The front of a toy quadcopter's body needs a piece that holds two headlights and closes the nose above a tilting camera. Coordinates in mm: x from the centre plane, y rearward, z up from the ground.

- Body behind: its edge lies at y −54 out to x ±12.7, then sweeps back 0.7 mm per mm outward. The body is about 58 mm wide there.
- Hull lugs: two, with front faces at y −50 and slots, open at the top, for screws at x ±6.5, z 39.5.
- Headlight lenses: 9.2 mm diameter with a 10.6 mm flange 1.2 mm behind the rim. Rim centres at (±21.4, −55.8, 40.7), facing forward and 31° outward, level.
- Camera head: turns underneath and reaches up to z 31.5 within x ±12.
- Load: a 170 g craft falling nose first from 1 m, 1.7 J.
- Lenses go in from behind and are glued to the skin. Make 100,000 a year.

The lamps face 31° outward, yet I want a mould that opens straight forward. The lens holes allow it: the cavity forms the outer half of each hole and the core the inner half, so no slides are needed.

The piece is a hollow ABS skin, 1.2 mm thick, open to the rear. Round the front edges of the pods, which are rounded outside but sharp inside, it thins to about 0.8 mm, and at their lower corners to about 0.7 mm. ABS is tough enough to take knocks at the nose; the 1 m fall remains to be tested. Two rounded pods carry the lamps, and a bridge joins them above the camera head.

Each hole is 9.4 mm, 0.1 mm clear round the lens, and the flange bears on the inside of the skin, so a lens can't be pushed out forward. Two 3.8 mm bosses run back to the lugs at y −50. Their 1.35 mm pilots are 8 mm deep and take screws from behind, so none show. A 0.2 mm gap at the seam keeps the skin from binding on the body.

The model, in CadQuery:

```python
"""Nose band."""

import math
import cadquery as cq

WALL = 1.2
FINE_DRAFT = 0.6  # ribs, bores and bosses
PLAY = 0.1
SIDES = (1, -1)
SCREW_PILOT, SCREW_BOSS = 1.35, 3.8  # thread-forming
NOSE_SEAM_Y, NOSE_SEAM_X, NOSE_SWEEP, NOSE_GAP = -54, 12.7, 0.7, 0.2
SHOULDER_X = 22
POD = [
    (-55.4, 0.6, 15.9, 26.5, 35.2, 43.2, 18.6, 46.2, 5.3),
    (-54.9, 0.6, 14.4, 27.1, 34.1, 43.4, 17.7, 46.9, 6),
    (-53.6, 0.6, 13, 27.7, 33.2, 43.5, 17, 47.5, 6.3),
    (-50.5, 0.65, 11.6, 28.3, 32.5, 43.6, 16.4, 48.1, 5),
    (-46, 0.7, 10.2, 28.9, 31.8, 43.7, 16, 48.9, 2),
]
NOSE_BRIDGE = [(-48, 31.4), (-52, 31.6), (-59.1, 34.8), (-59.6, 44.4), (-48, 45.8)]  # side view, between the pods
NOSE_SCREW_X, NOSE_SCREW_Z, NOSE_LUG_Y = 6.5, 39.5, -50
LIGHT = (21.4, -55.76, 40.7)
LIGHT_ANGLE = 31
LENS_D = 9.2


def lean(height, draft=FINE_DRAFT):
    return height * math.tan(math.radians(draft))


def inset(points, by):
    """An anticlockwise polygon with every side moved inward."""
    moved = []
    for a, b, c in zip(points[-1:] + points[:-1], points, points[1:] + points[:1]):
        n, m = (cq.Vector(p[1] - q[1], q[0] - p[0], 0).normalized() for p, q in ((a, b), (b, c)))
        step = (n + m) * (by / (1 + n.dot(m)))
        moved.append((b[0] + step.x, b[1] + step.y))
    return moved


def blended(corners, blends):
    """A closed outline whose corners are rounded over the given lengths."""
    corners, turns = [cq.Vector(*c) for c in corners], []
    for k, (b, blend) in enumerate(zip(corners, blends)):
        ends = []
        for j in (k - 1, (k + 1) % len(corners)):
            way = corners[j] - b
            ends.append(b + way.normalized() * (blend * min(1, 0.94 * way.Length / (blend + blends[j]))))
        turns.append([ends[0], ends[0] + (b - ends[0]) * 0.58, ends[1] + (b - ends[1]) * 0.58, ends[1]])
    edges = []
    for turn, after in zip(turns, turns[1:] + turns[:1]):
        edges += [cq.Edge.makeBezier(turn), cq.Edge.makeLine(turn[3], after[0])]
    return cq.Wire.assembleEdges(edges)


def even(rows, count):
    """Rows at even steps, on curves that pass through the given ones and never overshoot them."""
    steps = [math.hypot(b[0] - a[0], max(abs(v - u) for u, v in zip(a[1:], b[1:]))) for a, b in zip(rows, rows[1:])]
    rates = [[(v - u) / h for u, v in zip(a, b)] for a, b, h in zip(rows, rows[1:], steps)]
    slopes = [rates[0], *([2 * p * q / (p + q) if p * q > 0 else 0 for p, q in zip(a, b)] for a, b in zip(rates, rates[1:])), rates[-1]]
    out = []
    for i in range(count):
        s, k = i * sum(steps) / (count - 1), 0
        while k < len(steps) - 1 and s > steps[k]:
            s, k = s - steps[k], k + 1
        t, h = s / steps[k], steps[k]
        out.append([(1 + 2 * t) * (1 - t) ** 2 * a + t * (1 - t) ** 2 * h * p + t * t * (3 - 2 * t) * b + t * t * (t - 1) * h * q for a, b, p, q in zip(rows[k], rows[k + 1], slopes[k], slopes[k + 1])])
    return out


def pod(wall=0.0):
    """The left headlight pod."""
    rows = POD if not wall else [(POD[0][0] + 1.17 * wall, *POD[2][1:])] + POD[3:]
    sections = []
    for y, sweep, in_x, out_x, bottom, foot_z, flank_x, top, blend in even(rows, 5 if wall else 11):
        corners = inset([(in_x, bottom), (out_x, bottom), (out_x, top), (flank_x, top), (in_x, foot_z)], wall)
        blends = [max(b - wall, 0.8) for b in (blend, blend, 6.3, 2.8, 2.8)]
        sections.append(blended([(x, y + sweep * (x - SHOULDER_X), z) for x, z in corners], blends))
    return cq.Solid.makeLoft(sections)


def nose_skin(wall=0.0):
    profile = blended([(-20, y, z) for y, z in inset(NOSE_BRIDGE[::-1], wall)], [0.2, 1.6 - wall, 1.6 - wall, 0.5, 0.2])
    bridge = cq.Workplane(obj=cq.Solid.extrudeLinear(profile, [], cq.Vector(40, 0, 0)))
    plan = inset(symmetric([(11.6, -61.2), (18, -56), (18.5, -48)]), wall)
    left = pod(wall)
    return (
        bridge.intersect(slab(plan, 20, 60))
        .union(cq.Workplane(obj=left), clean=False)
        .union(cq.Workplane(obj=left.mirror("YZ")), clean=False)
    )


def slab(points, z0, z1):
    """A polygon in plan, raised from z0 to z1."""
    return cq.Workplane("XY", origin=(0, 0, z0)).polyline(points).close().extrude(z1 - z0)


def nose_side(gap=0.0):
    """All that lies ahead of the nose seam."""
    y, reach = NOSE_SEAM_Y + gap, 60
    return slab([(NOSE_SEAM_X, y), (NOSE_SEAM_X + reach, y + reach * NOSE_SWEEP), (NOSE_SEAM_X + reach, -120), (-NOSE_SEAM_X - reach, -120), (-NOSE_SEAM_X - reach, y + reach * NOSE_SWEEP), (-NOSE_SEAM_X, y)], -20, 90)


def symmetric(half):
    """The left half of an outline, from front to rear, completed by its mirror image."""
    return half + [(-x, y) for x, y in half[::-1]]


def turned(profile, x, z):
    """Points (radius, y) revolved about an axis along y."""
    return cq.Workplane("XY", origin=(x, 0, z)).polyline(profile).close().revolve(360, (0, 0), (0, 1))


def boss(x, z, root, tip, d):
    """A round boss, d across at its tip and wider by the draft at its root."""
    return turned([(0, root), (d / 2 + lean(abs(tip - root)), root), (d / 2, tip), (0, tip)], x, z)


def pilot(x, z, mouth, d, depth, lead_in=0.25):
    """The cored hole in which a screw forms its thread; d holds halfway down."""
    wide, narrow = d / 2 + lean(depth / 2), d / 2 - lean(depth / 2)
    return turned([(0, mouth), (wide + lead_in, mouth), (wide, mouth - lead_in), (narrow, mouth - depth), (0, mouth - depth)], x, z)


def light_plane(side):
    """On the face of a headlight pod, z looking out."""
    angle = math.radians(LIGHT_ANGLE)
    return cq.Plane(
        origin=(side * LIGHT[0], *LIGHT[1:]),
        xDir=(math.cos(angle), side * math.sin(angle), 0),
        normal=(side * math.sin(angle), -math.cos(angle), 0),
    )


def lens_hole(side):
    return cq.Workplane(light_plane(side)).workplane(offset=1).circle(LENS_D / 2 + PLAY).extrude(-(WALL + 1.05))


nose = (
    nose_skin()
    .cut(nose_skin(WALL), clean=False)
    .intersect(nose_side(-NOSE_GAP), clean=False)
)
for side in SIDES:
    nose = nose.cut(lens_hole(side), clean=False)
for side in SIDES:  # screw bosses
    x = side * NOSE_SCREW_X
    nose = nose.union(boss(x, NOSE_SCREW_Z, NOSE_BRIDGE[2][0] + 0.4, NOSE_LUG_Y, SCREW_BOSS), clean=False)
    nose = nose.cut(pilot(x, NOSE_SCREW_Z, NOSE_LUG_Y, SCREW_PILOT, 8), clean=False)

result = nose
```
